Inside a sealed electronics box, four modules of 185 g in all share one carrier on four M3 posts, at ±38 mm across and ±66 along from its centre. Along the carrier the modules sit at -97 (82 x 50 x 16 mm: across, along and high), -15 (85 x 56 x 18), 40 (60 x 32 x 12) and 96 (60 x 45 x 15), each with M3 threads at ±22 across; the hood leaves about 257 mm of length, 49 from the centre to the nearer side wall, and 28 of height above the posts. The box is dry, but the boat slams in waves, and 100 are built a year.

The load is small and every fixing lies in one plane, so a flat plate is enough. I laser-cut it from 2 mm 5052 aluminium, with no bends. The air in the box is dry, so it stays bare.

At 94 x 248 mm it leaves about 2 mm to the near side wall and 4 at each end. The corners are rounded to 12 mm to follow the hood. With the tallest module, plate and unit take 20 of the 28 mm of height.

The four post screws fall in the gaps between modules, so the loaded plate can be fitted and removed with everything on it. The module screws come from the other face. All twelve holes are 3.4 mm, plain clearance for M3, so no thread has to be cut in thin sheet.

CAD program (build123d, mm):

```python
"""Tray."""

from build123d import *

TRAY_SIZE = (94, 248)
TRAY_T = 2
TRAY_POSTS = [(x, y) for x in (-38, 38) for y in (-66, 66)]
MODULES = {"autopilot": (-97, (82, 50, 16)), "computer": (-15, (85, 56, 18)), "cellular modem": (40, (60, 32, 12)), "satellite modem": (96, (60, 45, 15))}  # y on the tray, size
MODULE_SCREW_X = 22
CLEAR = {3: 3.4, 4: 4.5, 5: 5.5, 6: 6.6, 8: 9, 10: 11}
MODULE_SCREWS = [(side * MODULE_SCREW_X, y) for y, _ in MODULES.values() for side in (1, -1)]

with BuildPart() as tray:
    with BuildSketch():
        RectangleRounded(*TRAY_SIZE, 12)
        with Locations(*TRAY_POSTS, *MODULE_SCREWS):
            Circle(CLEAR[3] / 2, mode=Mode.SUBTRACT)
    extrude(amount=TRAY_T)

result = tray.part
```
